- A child presses this to talk to a toy robot, and the microphone hears through it.
- Datum: centre of the pocket's floor, z outward. The torso's skin is about 7.6 mm up in the middle.
- Surrounding ring: bore 28.0 mm at the floor, narrowing 1 degree a side. Notches 4.5 mm wide and 3 mm high at 90, 215 and 325 degrees reach 1.2 mm into it.
- Two switches at x ±9: stem tops at z −3.3, 0.5 N each, travel 0.25 mm. Floor holes of 3.6 mm lead to them. Leave 0.3 mm of slack.
- Microphone boot: 7 mm lip on the axis, sealing at z 4.9 and pushing outward with 0.15 to 0.3 N. Sound passage 2 mm.
- A press anywhere, even at the edge, must work, with less than the 1.6 N that tips the toy. A hard push can bend the switch board, and must then land on the floor.
- 50,000 yearly.

Both switches and the boot together take at most 1.3 N, so the button itself must add no friction. I mould it in white ABS as a hollow cap with a wall of about 2 mm on top and about 0.2 mm of room in the ring.

Three tabs, 4 mm wide and 1 mm thick, sit in the ring's notches. They keep the cap in and stop it turning. The skirt ends 2 mm above the floor. A press at the edge tips the cap about its far tabs, and the skirt's room lets the switches close before it lands.

Two pushers of 2.5 mm at their tips reach z −3.0, which leaves the 0.3 mm of slack. Contact comes after 0.55 mm. Ribs beside the pushers end at z 0.9, so they meet the floor only when a hard push bends the board.

A flat boss, 8.4 mm across at z 4.9, gives the boot a seat round the 2 mm sound hole.

The model, in FreeCAD:

```python
"""Chest button. A cap flush with the torso, held out by the microphone's boot with its tabs under the ring. Two pushers reach the switches."""

import math
import FreeCAD as App
import Part
from FreeCAD import Vector

FRONT = -1
WALL = 2.1
DRAFT, RIB_DRAFT = 1, 0.6  # degrees
RIB = 1.0  # at its tip
HEAD_X, HEAD_TOP, HEAD_Z = 60, 56, 116
HEAD_Y = 48  # half depth; the torso is as much slimmer than it is wide
BELLY = [(2, 16.3), (30, 16.8), (39.3, 27), (39.3, 55)]
CHEST = [BELLY[-1], (39.3, 66), (37, 69.3), (30.6, 72.7)]
NECK = [CHEST[-1], (27.2, 74.5), (27.2, 77.8), (31, 78.9)]
CHEEK = [NECK[-1], (50, 84.4), (HEAD_X, 96), (HEAD_X, HEAD_Z)]
TORSO_FULL, FULL_BELOW, ROUND_ABOVE = 2.6, 65, 95  # the torso's section is fuller than the head's ellipse
TALK_TACT = (6.5, 6, 2, 3.1, 3, 8, 4)  # Panasonic EVQQ2
TACT_TRAVEL = 0.25
KEY_PLAY, KEY_SLACK = 0.25, 0.3  # beside a key; along its stroke, more than switch, post and key scatter together
CHEST_Z = 48.2
RING_D = 33
RING_W = 2.6
PINHOLE = 2
BUTTON_D = RING_D - 2 * (RING_W + KEY_PLAY)
CHEST_Y, CHEST_FLOOR, CHEST_GAP = -23.7, 1.8, 4.6  # the floor of its pocket, and the room behind it up to the board
BUTTON_TABS, TAB_W, TAB_OUT, TAB_T = (90, 215, 325), 4, 1.2, 1
TALK_STROKE = KEY_SLACK + TACT_TRAVEL
SKIRT_GAP = 2  # pressed at its edge, the button tips about the far tabs, and that edge sinks 1.4 before the switches close
STOP_X, STOP_GAP = 5, TALK_STROKE + 0.35  # ribs beside the pushers land on the floor when a hard push bends the board
PUSHER_X = 9
PUSHER_D = 2.6
PUSHER_OUT = CHEST_FLOOR + CHEST_GAP - TALK_TACT[3] - KEY_SLACK
BOOT_SEAT, BOOT_SEAT_D = 4.9, 8.4  # the flat in the button that the lip seals on


def facing(side, x, y, z):
    """A place whose own z looks to the front or the rear, and whose own y is up."""
    turn = App.Rotation(Vector(-side, 0, 0), Vector(0, 0, 1), Vector(0, side, 0), "ZXY")
    return App.Placement(Vector(x, y, z), turn)


def slope(degrees):
    return math.tan(math.radians(degrees))


def pin(d, length, at, draft=RIB_DRAFT):
    """A drafted round feature: d across at its start, and growing by the draft."""
    return Part.makeCone(d / 2, d / 2 + length * slope(draft), length, at)


def loop(points):
    curve = Part.BSplineCurve()
    curve.interpolate(Points=points, PeriodicFlag=True, Parameters=[float(k) for k in range(len(points) + 1)])
    return curve.toShape()


def stations():
    """Points and tangents along the outline of torso and head."""
    curves = []
    for poles, n in [(BELLY, 12), (CHEST, 7), (NECK, 4), (CHEEK, 12)]:
        bezier = Part.BezierCurve()
        bezier.setPoles([Vector(x, y, 0) for x, y in poles])
        curves.append((bezier, n, n))
    ellipse = Part.Ellipse(Vector(0, HEAD_Z, 0), HEAD_X, HEAD_TOP)
    crown = Part.ArcOfEllipse(ellipse, 0, math.radians(85))
    curves.append((crown, 12, 13))
    found = []
    for curve, n, count in curves:
        edge = curve.toShape()
        length = curve.length()
        for k in range(count):
            u = curve.parameterAtDistance(length * (k / n), 0.0) if k else 0.0
            found.append((edge.valueAt(u), edge.tangentAt(u)))
    return found


def trunk(inset=0):
    """Torso, neck and head as one loft through level sections."""
    sections = []
    for at, way in stations():
        wide, deep, z = at.x - inset * way.y, at.x * HEAD_Y / HEAD_X - inset * way.y, at.y + inset * way.x
        k = min(max((ROUND_ABOVE - at.y) / (ROUND_ABOVE - FULL_BELOW), 0), 1)
        full = 2 + (TORSO_FULL - 2) * k * k * (3 - 2 * k)
        turns = [(math.sin(math.radians(a)), math.cos(math.radians(a))) for a in range(0, 360, 15)]
        reach = [(abs(u) ** full + abs(v) ** full) ** (-1 / full) for u, v in turns]
        sections.append(Part.Wire([loop([Vector(wide * r * u, deep * r * v, z) for r, (u, v) in zip(reach, turns)])]))
    return Part.makeLoft(sections, True, False, False, 8)


AT_CHEST = facing(FRONT, 0, CHEST_Y, CHEST_Z)


def about(place, shape):
    """The shape, which was built where it stands in the product, in the coordinates of its own place."""
    return shape.transformed(place.inverse().toMatrix())


def chest(inset):
    """The torso in the chest pocket's coordinates: z out of its floor."""
    return about(AT_CHEST, trunk(inset))


def stop_outline(x, z, grow):
    """A stop rib's outline at height z, grown on all sides."""
    dx, dy = (PUSHER_X - STOP_X) / 2 + grow, RIB / 2 + grow
    corners = [(x - dx, -dy), (x + dx, -dy), (x + dx, dy), (x - dx, dy), (x - dx, -dy)]
    return Part.makePolygon([Vector(px, py, z) for px, py in corners])


hollow = pin(BUTTON_D - 3, 10, Vector(0, 0, 0), -DRAFT).common(chest(WALL))

button = pin(BUTTON_D + 0.2, 10, Vector(0, 0, SKIRT_GAP), -DRAFT).common(chest(0))
button = button.makeFillet(0.5, [max(button.Edges, key=lambda e: e.CenterOfMass.z)])
for angle in BUTTON_TABS:
    tab = Part.makeBox(2 * TAB_OUT, TAB_W, TAB_T, Vector(BUTTON_D / 2 - TAB_OUT, -TAB_W / 2, SKIRT_GAP))
    button = button.fuse(tab.rotated(Vector(0, 0, 0), Vector(0, 0, 1), angle))
button = button.cut(hollow)

roof = BOOT_SEAT + WALL / 2
for side in (-1, 1):
    button = button.fuse(pin(PUSHER_D - 0.1, PUSHER_OUT + roof, Vector(side * PUSHER_X, 0, -PUSHER_OUT)))
    x = side * (PUSHER_X + STOP_X) / 2
    grow = (roof - STOP_GAP) * slope(RIB_DRAFT)
    stop = Part.makeLoft([stop_outline(x, STOP_GAP, 0), stop_outline(x, roof, grow)], True, True)
    button = button.fuse(stop)
button = button.fuse(pin(BOOT_SEAT_D, WALL / 2, Vector(0, 0, BOOT_SEAT), 5 * DRAFT))
button = button.cut(Part.makeCylinder(PINHOLE / 2, 10))

result = button.removeSplitter()
Part.show(result)
```
